Three joints on each welding robot, two at the torch and one at the wire feeder, need a nut that draws a plugged-in end home and can be undone often with a spanner, which makes 3,000 a year. Taking the end face of the fixed side as datum, that side has an M24 × 1.5 male thread 14 mm long and a larger shoulder 17 mm behind the face; the plugged end has a collar 22.2 mm across and 6 mm thick, its edges broken by 0.3 mm, that sits on the face, with a 16 mm tube running on from it. The next obstacle on that tube begins 15 mm ahead of the face, and the nut must turn freely round the collar.

Brass turns quickly from bar and doesn't seize on a steel or brass thread that is opened often. The nut is 30 mm long, from 16 mm behind the datum face to 14 mm ahead, so it clears the shoulder and the obstacle by 1 mm each.

Inside, M24 × 1.5 covers all 14 mm of the mating thread. A 22.5 mm bore then clears the collar, and a step down to 16.1 mm passes the tube. The step's own edge is broken by 0.5 mm, so it bears on the collar over a ring from 17.1 to 21.6 mm, about 137 mm², and pulls it against the end face.

The outside is 32 mm, which leaves 4 mm of wall over the thread, and 3 mm under the groove round it and where the flats begin. Two flats 30 mm apart take the spanner. They lie at the front, from the datum face to about 10 mm ahead, where the taper ends them. The mating thread stops at that face, so the spanner doesn't squeeze it. The front edge tapers to 27 mm.

The part in CadQuery (millimetres):

```python
"""Union nut. z runs forward from its rear edge; the datum face lies at z = 16."""

import cadquery as cq

UNION_NUT = [  # half section as (radius, z), with its square outside edges broken by 0.5
    (11.25, 0), (15.5, 0), (16, 0.5), (16, 11), (15, 11), (15, 14), (16, 14), (16, 24), (13.5, 30),
    (8.55, 30), (8.05, 29.5), (8.05, 22.5), (8.55, 22), (11.25, 22),
]
UNION_THREAD = (24, 1.5, 19)
UNION_FLATS = (30, 16, 30)


def flats(across, z0, z1):
    """Two flats on a shaft, facing +x and -x."""
    return (
        cq.Workplane("XY", origin=(0, 0, z0))
        .pushPoints([(side * (across / 2 + 5), 0) for side in (1, -1)])
        .rect(10, 40)
        .extrude(z1 - z0)
    )


nut = cq.Workplane("XZ").polyline(UNION_NUT).close().revolve(360, (0, 0, 0), (0, 1, 0))
nut = nut.cut(cq.Workplane("XY").circle(UNION_THREAD[0] / 2).extrude(UNION_THREAD[2]))
nut = nut.cut(flats(*UNION_FLATS))

result = nut
```
